If a transformer's tap switch fails, its oil must blast outdoors without entering the dry drive housing above it. This duct joins the switch's deck to a bursting disc on the housing's roof.

Heights are from the deck's top face, where the duct must close oil-tight round a 53.1 mm opening. The roof plate lies between 330 and 342 mm, and a rubber grommet of 60 mm bore seals there, ending at 344 mm. The disc has a G2 internal thread 17 mm deep and must stay clear of the roof, so that it can be screwed off. It opens at 1 bar; allow 1.1 bar. There is room for 66 mm diameter through the housing. We build 100 a year.

DN50 pipe suits both ends almost as it comes. Its 53.1 mm bore continues the deck's opening without a step, and its 60.3 mm outside fills the 60 mm grommet. A straight piece 371 mm long needs only sawing and one turned end.

The last 25 mm are turned to 59.6 mm for the G2 thread, which is cut over 21 mm. Turning starts at 346 mm, so the grommet seals on plain pipe and not on thread. With the disc fully on, its lower edge stands at 354 mm, 12 mm above the roof.

The thinnest wall is under the thread, about 1.8 mm. At 1.1 bar it sees 0.11 × 53.1/(2 × 1.8) = 1.6 MPa, so ordinary S235 pipe is ample, and it welds readily to the deck. A 1 mm chamfer starts the thread.

CAD program (build123d, mm):

```python
"""Relief duct."""

from functools import cache
from build123d import *

EDGE = 1
DUCT_THREAD_D = 59.6
GASKET_GAP = 3
COVER_Z = 1870
DN50_D = 60.3
DN50_BORE = 53.1
HEAD_RING_T = 20
HEAD_FLANGE_T = 15
HEAD_FLANGE_Z = 2235
HEAD_LID_T = 12
HEAD_Z0 = COVER_Z + HEAD_RING_T
LID_Z = HEAD_FLANGE_Z + HEAD_FLANGE_T + GASKET_GAP
LID_TOP = LID_Z + HEAD_LID_T
DUCT_OVER = 29
DUCT_END_L = 25
SWITCH_FLANGE_T = 15
DECK_T = 12
DECK_Z = HEAD_Z0 + SWITCH_FLANGE_T + 2 * GASKET_GAP
DECK_TOP = DECK_Z + DECK_T


def post(d, z0, z1, at=(0, 0), mode=Mode.ADD):
    """Adds a round boss along z to the open part, or cuts a bore."""
    with Locations((*at, (z0 + z1) / 2)):
        Cylinder(d / 2, abs(z1 - z0), mode=mode)


def bore(d, z0, z1, at=(0, 0)):
    post(d, z0, z1, at, Mode.SUBTRACT)


def break_edges(part, *rims, size=EDGE):
    """Chamfers the round edges at (diameter, z) of the open part."""
    rounds = part.edges().filter_by(GeomType.CIRCLE)
    chamfer([e for e in rounds for d, z in rims if abs(2 * e.radius - d) < 0.001 and abs(e.arc_center.Z - z) < 0.001], size)


DUCT_L = LID_TOP + DUCT_OVER - DECK_TOP


@cache
def make_relief_duct():
    """It leads the blast of a failed tap change through the dry head to the open air."""
    with BuildPart() as part:
        post(DN50_D, 0, DUCT_L - DUCT_END_L)
        post(DUCT_THREAD_D, 0, DUCT_L)
        bore(DN50_BORE, 0, DUCT_L)
        break_edges(part, (DUCT_THREAD_D, DUCT_L))
    return part.part


result = make_relief_duct()
```
